Datum: motor axis at the arm's height; x outward, z up.
- Job: carries a drone's outer-rotor motor, and houses and cools its driver board.
- Stator: 30 mm bore, seated at z = 3. Its coils start at z = 0.5. The rotor round it is 90 mm across and reaches down to z = 1.5.
- Bearings: two of 12 × 24 × 6 mm, lower faces at z = −5 and 10. Under the lower one sit a snap ring and a 24 mm rubber cap, which seals the bore from the board.
- Arm fork: 64 mm wide inside at z = −15, narrowing upward by 1.5° a side; 72 mm outside at z = 0. 6 mm dowels with M4 screws enter from both sides at x = −90 and −66, z = 0.
- Board: 118 × 57 mm, loaded from below. Its switches, at x = −29 to −13, lose about 20 W. A thermal pad behind them, squeezed to 1.5 mm, leads it to the deck.
- Cable socket: M14 × 1, facing the arm at z = −3.
- Three 3.6 mm phase leads at x = −33, y = 0 and ±14, with 6 mm seals.
- A lid closes the underside.
- Thrust 78 N, torque 3 N m.
- IP55. 3,000 a year.

Heat, stiffness and 3,000 a year point to die-cast aluminium. The case is a shallow pan 100 mm across under the motor, with a tail 23 mm deep that fills the fork. Walls are about 2.5 mm, the deck 2 mm.

A 30 mm tower carries the stator outside and both bearings inside. Both seats are bored in one set-up, so that they run true. The upper is 23.985 mm, a press fit, and the lower 24.01 mm, so that its bearing can slide under preload. A 21 mm lip above the upper bearing takes the thrust.

The tower would nod on a bare deck. Ribs on the deck therefore run back to the deep tail, where the dowels hold. They stop at z = −0.5, 1 mm under the coils.

Fins round the rim shed the driver's heat. Each phase seal sits in a boss that stands 7.5 mm above the deck, out of standing water.

The model, in build123d:

```python
"""Driver case."""

import math
from build123d import *

DRAFT = 1
CAST_DRAFT = 1.5
CHEEK_Y = 36
CHEEK_BOLTS = (-90, -66)
CHEEK_DOWEL_D, CHEEK_DOWEL_L = 6, 7  # hollow dowels carry the drive
CASE_R, CASE_RIM_R, CASE_Z, CASE_DECK, CASE_TOP, CASE_WALL = 48, 50, -15, -8, 8, 2.5
CASE_CEILING = CASE_DECK - 2
CASE_TAIL = [(-30, -32), (-30, 32), (-96, 32), (-106, 20), (-106, -20), (-96, -32)]
LUG_R, LUG_ANGLES = CASE_RIM_R + 1, (45, 125, 235, 315)
CASE_LUGS = [(LUG_R * math.cos(math.radians(a)), LUG_R * math.sin(math.radians(a))) for a in LUG_ANGLES]
LID_SCREWS = [*CASE_LUGS, (-100.6, 18.6), (-100.6, -18.6)]
LUG_D, FIN_PITCH, FINS = 8, 10, 27
TOWER_D, TOWER_TOP, TOWER_SHOULDER, TOWER_LIP = 30, 17.5, 3, 21
BEARING, BEARING_SEAT, BEARING_SLIDE = (12, 24, 6), 23.985, 24.01  # 6901-2RS: the upper one in an N7 seat, the lower one slides in H7
BEARING_Z = (-5, 10)
SNAP_RING = (24.8, 21.3, 1)
SNAP_GROOVE = 1.1
SNAP_Z = BEARING_Z[0] - 1.2
CABLE_PORT_D, CABLE_PORT_Z, CABLE_PORT_L = 14, -3, 5.5  # M14 x 1, for the drive's socket
PHASE_X = -33
PHASE_Y = (-14, 0, 14)
PHASE_D = 4.2
PHASE_BOSS, PHASE_SEAL = 10.6, (6, 6)  # each lead's seal stands in a boss above the water on the deck
DECK_RIB_T, DECK_RIB_TOP, DECK_RIB_Y, DECK_RIB_END = 4, -0.5, 29.5, 20  # ribs carry the motor on from the case's tail
TOWER_RIBS = [(180, CASE_R + 2, 4.6), (157, 33, 3), (-157, 33, 3), (0, 40, 2.6)]  # angle, reach, thickness; the slanting pair end in the outer phase bosses, and water runs off round these
PAD_GAP = 1.5
ESC_HOLES = [(x, s * y) for x, y in ((-66, 19), (-21, 24.6), (25, 19)) for s in (-1, 1)]
ESC_Z = CASE_CEILING - PAD_GAP


def tan(degrees):
    return math.tan(math.radians(degrees))


def box_points(x0, x1, y0, y1):
    return [(x0, y0), (x1, y0), (x1, y1), (x0, y1)]


def inset(points, by):
    """The outline with every side moved inward."""
    pairs = list(zip(points, [*points[1:], points[0]]))
    hand = math.copysign(1, sum(a[0] * b[1] - b[0] * a[1] for a, b in pairs))
    normals = [Vector(a[1] - b[1], b[0] - a[0]).normalized() * hand for a, b in pairs]
    moved = [Vector(p) + (m + n) * (by / (1 + m.dot(n))) for p, m, n in zip(points, [normals[-1], *normals], normals)]
    return [(p.X, p.Y) for p in moved]


def outline(points, height=0, plane=Plane.XY):
    return Face(Wire.make_polygon([plane.from_local_coords((x, y, height)) for x, y in points]))


def stepped(points, levels, plane=Plane.XY, mode=Mode.ADD):
    """A ruled loft of one outline through levels of (height, inset)."""
    return loft([outline(inset(points, by), height, plane) for height, by in levels], ruled=True, mode=mode)


def drafted(points, start, end, draft=DRAFT, plane=Plane.XY, mode=Mode.ADD):
    """A prism that narrows from start to end."""
    return stepped(points, [(start, 0), (end, abs(end - start) * tan(draft))], plane, mode)


def turned(profile, plane=Plane.XY, mode=Mode.ADD):
    """A profile of (radius, height), revolved about the plane's normal."""
    face = Face(Wire.make_polygon([plane.from_local_coords((r, 0, h)) for r, h in profile]))
    return revolve(face, Axis(plane.origin, plane.z_dir), mode=mode)


def rod(d, start, end, draft=0, mode=Mode.ADD):
    """A round boss from point to point, at each active location."""
    way = Vector(end) - Vector(start)
    plane = Plane(start, z_dir=way)
    solid = Solid.make_cone(d / 2, d / 2 - way.length * tan(draft), way.length, plane) if draft else Solid.make_cylinder(d / 2, way.length, plane)
    return add(solid, mode=mode)


def hole(d, start, end, draft=0):
    return rod(d, start, end, draft, Mode.SUBTRACT)


def drill(holes):
    """Holes of (diameter, mouth, way, depth)."""
    for d, mouth, way, depth in holes:
        hole(d, mouth, Vector(mouth) + Vector(way) * depth)


def facing(point, way):
    """The place of a screw or nut: its z points this way."""
    return Plane(point, z_dir=way).location


DOWEL_HOLES = [(CHEEK_DOWEL_D, (x, side * CHEEK_Y, 0), (0, -side, 0), CHEEK_DOWEL_L) for x in CHEEK_BOLTS for side in (-1, 1)]
CASE_SIDE = CASE_TAIL[1][1] + CASE_Z * tan(CAST_DRAFT)  # where the cheeks' screws enter
CASE_BACK = CASE_TAIL[3][0] + (CABLE_PORT_Z - CASE_Z) * tan(CAST_DRAFT)
CABLE_PORT = Plane((CASE_BACK, 0, CABLE_PORT_Z), (0, 1, 0), Vector(-1, 0, 0).rotate(Axis.Y, CAST_DRAFT))  # square to the drafted wall
LID_TAP, ESC_TAP, CHEEK_TAP = 7.5, 5.2, 12.8  # thread depths


def case_room():
    with BuildPart() as room:
        drafted(inset(CASE_TAIL, CASE_WALL), CASE_Z, CASE_TOP - 2, 2)
        with Locations(*LID_SCREWS[4:]):  # bosses, wide enough for the gasket to pass the screws
            hole(9.2, (0, 0, CASE_Z), (0, 0, CASE_TOP), -DRAFT)
        hole(2 * (CASE_R + 3.2), (0, 0, CASE_CEILING), (0, 0, CASE_TOP), -3)
        drafted(box_points(CASE_TAIL[3][0], CASE_BACK + CABLE_PORT_L + 0.4, -16, 16), CASE_TOP, CASE_Z, 2, mode=Mode.SUBTRACT)  # wall for the socket's thread
        rod(2 * (CASE_R - CASE_WALL), (0, 0, CASE_Z), (0, 0, CASE_CEILING), 3)
    return room.part


def driver_case_casting(stock=0.0):
    """As cast, with this much stock on the tower's two seats."""
    with BuildPart() as case:
        drafted(CASE_TAIL, CASE_Z, CASE_TOP, CAST_DRAFT)
        hole(2 * (CASE_R + 1), (0, 0, CASE_DECK), (0, 0, CASE_TOP), -3)
        turned([(0, CASE_Z), (CASE_RIM_R, CASE_Z), (CASE_RIM_R - 0.1, CASE_Z + 2.5), (CASE_R, CASE_Z + 3), (CASE_R - 0.2, CASE_DECK), (0, CASE_DECK)])
        with Locations(*CASE_LUGS):
            rod(LUG_D, (0, 0, CASE_Z), (0, 0, CASE_Z + 11.5), 2)
        for k in range(FINS):
            drafted(box_points(39, CASE_R - 0.4, -1.3, 1.3), CASE_DECK - 1, -0.5, 3, Plane.XY.rotated((0, 0, (k - FINS // 2) * FIN_PITCH)))
        for angle, reach, t in TOWER_RIBS:
            drafted(box_points(TOWER_D / 2, reach, -t / 2, t / 2), CASE_DECK - 1, DECK_RIB_TOP, 3, Plane.XY.rotated((0, 0, angle)))
        for y in (-DECK_RIB_Y, DECK_RIB_Y):
            loft([outline(box_points(-CASE_R + 6, x, y - t / 2, y + t / 2), z) for x, t, z in ((DECK_RIB_END, DECK_RIB_T, CASE_DECK - 1), (-DECK_RIB_END / 2, DECK_RIB_T - 0.9, DECK_RIB_TOP))])
        with Locations(*[(PHASE_X, y) for y in PHASE_Y]):
            rod(PHASE_BOSS, (0, 0, CASE_DECK - 1), (0, 0, DECK_RIB_TOP), 2.5)
        add(case_room(), mode=Mode.SUBTRACT)
        drafted(box_points(CHEEK_BOLTS[1] - 1, -CASE_R - 2.2, -1.5, 1.5), CASE_TOP - 1, CASE_CEILING + 0.5, 2)
        drafted(box_points(CHEEK_BOLTS[1] - 1.4, CHEEK_BOLTS[1] + 1.4, -16, 16), CASE_TOP - 1, -3.5, 2)
        with Locations(*ESC_HOLES[:2]):
            rod(6, (0, 0, ESC_Z), (0, 0, CASE_TOP - 1), -2)
        with Locations(*ESC_HOLES[2:]):
            rod(7, (0, 0, ESC_Z), (0, 0, CASE_CEILING + 1), -3)
            rod(7, (0, 0, CASE_DECK - 1), (0, 0, -3), 3)
        for x in CHEEK_BOLTS:
            for side in (-1, 1):
                drafted(box_points(x - 4.2, x + 4.2, side * 14.5, side * 30.5), CASE_TOP - 1, -4, 2)
        rod(TOWER_D + 6, (0, 0, CASE_DECK - 1), (0, 0, TOWER_SHOULDER), 2)
        rod(TOWER_D + 6 * stock, (0, 0, TOWER_SHOULDER), (0, 0, TOWER_TOP), 2 * bool(stock))
        hole(BEARING_SEAT - 2 * stock, (0, 0, CASE_CEILING), (0, 0, BEARING_Z[1] + BEARING[2] - stock), 2 * bool(stock))
        hole(TOWER_LIP, (0, 0, 0), (0, 0, TOWER_TOP))
    return case.part


with BuildPart() as case:
    add(driver_case_casting())
    turned([(0, CASE_CEILING), (BEARING[1] / 2 + 0.4, CASE_CEILING), (0, CASE_CEILING + BEARING[1] / 2 + 0.4)], mode=Mode.SUBTRACT)
    hole(BEARING_SLIDE, (0, 0, CASE_CEILING), (0, 0, BEARING_Z[1] - 0.5))
    hole(SNAP_RING[0], (0, 0, SNAP_Z), (0, 0, SNAP_Z + SNAP_GROOVE))
    drill(DOWEL_HOLES)
    for places, z, depth in ((LID_SCREWS, CASE_Z, LID_TAP), (ESC_HOLES, ESC_Z, ESC_TAP)):
        with Locations(*[(x, y, z) for x, y in places]):
            hole(3, (0, 0, 0), (0, 0, depth))
            hole(2.5, (0, 0, 0), (0, 0, depth + 1))
    with Locations(*[facing((x, side * CASE_SIDE, 0), (0, -side, 0)) for x in CHEEK_BOLTS for side in (-1, 1)]):
        hole(4, (0, 0, -1), (0, 0, CHEEK_TAP))
        hole(3.3, (0, 0, 0), (0, 0, CHEEK_TAP + 1.4))
    with Locations(CABLE_PORT):
        hole(CABLE_PORT_D, (0, 0, 1), (0, 0, -CABLE_PORT_L - 2))
    with Locations(*[(PHASE_X, y, DECK_RIB_TOP) for y in PHASE_Y]):
        hole(PHASE_D, (0, 0, 0), (0, 0, CASE_Z))
        hole(PHASE_SEAL[0], (0, 0, 0), (0, 0, -PHASE_SEAL[1]))

result = case.part
```
